- Holds a vertical lift shaft on a carriage and trips the home sensor.
- Datum: drive screw's axis; carriage's underside z = 0.
- Carriage: face x 24, up to z 41; M4 threads at y ±17.4, z 5.5 and 35.5; 4 mm dowels at y ±17.4, z 26.5, standing out 5 mm.
- Shaft: 25 mm, axis at x 47.5, y 0, held by a customer's cap with four M5 screws, 34.8 mm apart across and 36 mm along.
- Sensor, at the upper end of travel: fork over x 22.7 to 35.3, slot x 26.5 to 31.5, open toward the bracket, tips at y 18, z 64.5 to 70.9.
- Room at that end: a 51 mm wide mouth, and z up to 77.
- Load: 660 N along the shaft, toward the base.
- Clean-room air; 300 a year.

One block of 6061-T6 does both jobs, so no flag has to be fitted and adjusted. It is milled and anodised; the shaft's seat and the dowel holes come from one set-up.

It fills the 23.5 mm from carriage to shaft axis. The seat is a half-round of 25 mm, with 11 mm of metal behind it. At 44.5 mm wide it passes the mouth with 3.25 mm a side.

The load tilts it with 660 x 0.0235 = 15.5 N m. About the lower edge, the upper two M4 screws take 15.5/0.0355 = 440 N together. Two dowels can carry the 660 N in shear at 26 MPa.

The height of 72 mm takes the top past the sensor's fork. Two slots in one side, 6 mm deep, the inner one open to the back face, leave a 3 mm rib that runs in the sensor's slot with 1 mm a side, while the slots clear the prongs. Without them the block would overlap the fork by 4.25 mm in y and strike it 7.5 mm before the upper end of travel.

CAD program (build123d, mm):

```python
"""Bracket."""

import math
from collections import namedtuple
from build123d import *

Thread = namedtuple("Thread", "d pitch core clear sink head key")  # sink: counterbore; head, key: ISO 4762
M4 = Thread(4, 0.7, 3.3, 4.5, 8, 7, 3)
M5 = Thread(5, 0.8, 4.2, 5.5, 10, 8.5, 4)
DRILL_POINT = 140
CHIP_ROOM = 3  # pitches of core hole under a blind thread
MOUTH = 0.4  # chamfer of tapped and reamed holes
DOWEL_SLIP = 4.02
SHAFT_X = 47.5  # axis of the host's lift shaft
CARRIAGE_X1 = 24
CARRIAGE_H = 41
BRACKET_W, BRACKET_H, BRACKET_CHAMFER = 44.5, 72, 1.2
SHAFT_D = 25  # half-round seat for the host's lift shaft
BRACKET_HOLE_Y = 17.4
BRACKET_PITCH = 30
BRACKET_SINK = 6.5
BRACKET_DOWEL_Z = 26.5
SHAFT_CLAMP_Z, SHAFT_CLAMP_THREAD = (14.5, 50.5), 10  # for the host's clamp cap
FLAG_X, FLAG_T, FLAG_SLOT_W, FLAG_SLOT_L, FLAG_SLOT_DEPTH = 29, 3, 6.5, 15, 6
SIDES = (-1, 1)
BRACKET_SCREWS = [(side * BRACKET_HOLE_Y, (CARRIAGE_H + end * BRACKET_PITCH) / 2) for side in SIDES for end in SIDES]  # y, z
BRACKET_DOWELS = [(side * BRACKET_HOLE_Y, BRACKET_DOWEL_Z) for side in SIDES]  # y, z
SHAFT_CLAMP_HOLES = [(side * BRACKET_HOLE_Y, z) for side in SIDES for z in SHAFT_CLAMP_Z]  # y, z
FLAG_SLOTS = [FLAG_X + side * (FLAG_T + FLAG_SLOT_W) / 2 for side in SIDES]  # x
FRONT, BACK = Rot(0, 90, 0), Rot(0, -90, 0)
HANGING = (Align.CENTER, Align.CENTER, Align.MAX)


def upright(x, points, looks=FRONT, lift=0):
    """Places at (y, z) on a face across x."""
    return [Pos(x, y, z + lift) * looks for y, z in points]


def bore(d, depth, lead_in=0.0):
    """A flat-bottomed hole under each current location."""
    Cylinder(d / 2, depth, align=HANGING, mode=Mode.SUBTRACT)
    if lead_in:
        Cone(d / 2, d / 2 + lead_in, lead_in, align=HANGING, mode=Mode.SUBTRACT)


def drilled(d, depth):
    bore(d, depth)
    with Locations((0, 0, -depth)):
        Cone(0, d / 2, d / 2 / math.tan(math.radians(DRILL_POINT / 2)), align=HANGING, mode=Mode.SUBTRACT)


def tapped(thread, depth):
    drilled(thread.core, depth + CHIP_ROOM * thread.pitch)
    bore(thread.d, depth, MOUTH)


def counterbored(thread, sink, through):
    bore(thread.clear, through)
    bore(thread.sink, sink)


def span(u0, u1, v0, v1, radius=0, mode=Mode.ADD):
    """A rectangle between these limits in the current sketch."""
    with Locations(((u0 + u1) / 2, (v0 + v1) / 2)):
        if radius:
            RectangleRounded(abs(u1 - u0), abs(v1 - v0), radius, mode=mode)
        else:
            Rectangle(abs(u1 - u0), abs(v1 - v0), mode=mode)


thick = SHAFT_X - CARRIAGE_X1
with BuildPart() as bracket:
    with BuildSketch():
        span(CARRIAGE_X1, SHAFT_X, -BRACKET_W / 2, BRACKET_W / 2)
    extrude(amount=BRACKET_H)
    chamfer(bracket.faces().sort_by(Axis.X)[-1].edges(), BRACKET_CHAMFER)
    with Locations((SHAFT_X, 0, BRACKET_H)):  # half-round seat of the lift shaft
        bore(SHAFT_D, BRACKET_H)
    with BuildSketch(Plane.XZ.offset(-BRACKET_W / 2)):  # the rib between these slots is the sensor's flag
        with Locations([(x, BRACKET_H) for x in FLAG_SLOTS]):
            SlotOverall(2 * FLAG_SLOT_L, FLAG_SLOT_W, rotation=90)
    extrude(amount=FLAG_SLOT_DEPTH, mode=Mode.SUBTRACT)
    with Locations(upright(SHAFT_X, BRACKET_SCREWS)):
        counterbored(M4, BRACKET_SINK, thick)
    with Locations(upright(CARRIAGE_X1, BRACKET_DOWELS, BACK)):
        bore(DOWEL_SLIP, thick, MOUTH)
    with Locations(upright(SHAFT_X, SHAFT_CLAMP_HOLES)):
        tapped(M5, SHAFT_CLAMP_THREAD)

result = bracket.part
```
